- Glowing ring at the side of a robot's head, lit from behind by a small LED board.
- Datum: floor of a round recess in the head, on the ear's axis; heights run outward.
- Recess: 90.8 mm across at its floor, opening slightly outward, with a 1.5 mm radius in its corner.
- LED board: 68 mm diameter, lying on the recess's floor. Board and parts need up to 10 mm of height.
- Cap: a 58 mm button that bears on the ring at height 30 mm. Its 12 mm stem runs through the middle to the head and pulls the ring down.
- Light should look even, with no single LEDs showing.
- Indoors, touched and wiped by staff. 240 a year.

The light has to spread before it reaches the eye, which asks for a thick, frosted body. I turn it from frosted acrylic rod: it is round throughout, and 240 a year don't call for a mould.

The outside is 90 mm, 0.4 mm clear of the recess all round. A 1.5 mm chamfer at the back edge clears the recess's corner radius, so the ring sits flat on its rim.

A room 74 mm wide and 10 mm deep in the back takes the board with 3 mm to spare round it. That leaves 20 mm of acrylic in front of the LEDs to blend them.

From height 14 mm the outside tapers to 66 mm at the front. This leaves a lit band 4 mm wide around the cap, and no sharp step to catch a cloth. The 12.2 mm bore guides the cap's stem.

CAD program (OpenSCAD, mm):

```openscad
// Ear ring.

$fn = 180;

EAR_D = 90;
EAR_H = 30;
EAR_CAP_D = 58;
EAR_ROOM_D = 74;
EAR_ROOM_H = 10;
EAR_RIM = 14;
EAR_STEM_D = 12;

module ear() {
    rotate_extrude()
        polygon([
            [EAR_ROOM_D / 2, 0],
            [EAR_D / 2 - 1.5, 0],
            [EAR_D / 2, 1.5],
            [EAR_D / 2, EAR_RIM],
            [EAR_CAP_D / 2 + 4, EAR_H],
            [EAR_STEM_D / 2 + 0.1, EAR_H],
            [EAR_STEM_D / 2 + 0.1, EAR_ROOM_H],
            [EAR_ROOM_D / 2, EAR_ROOM_H]
        ]);
}

ear();
```
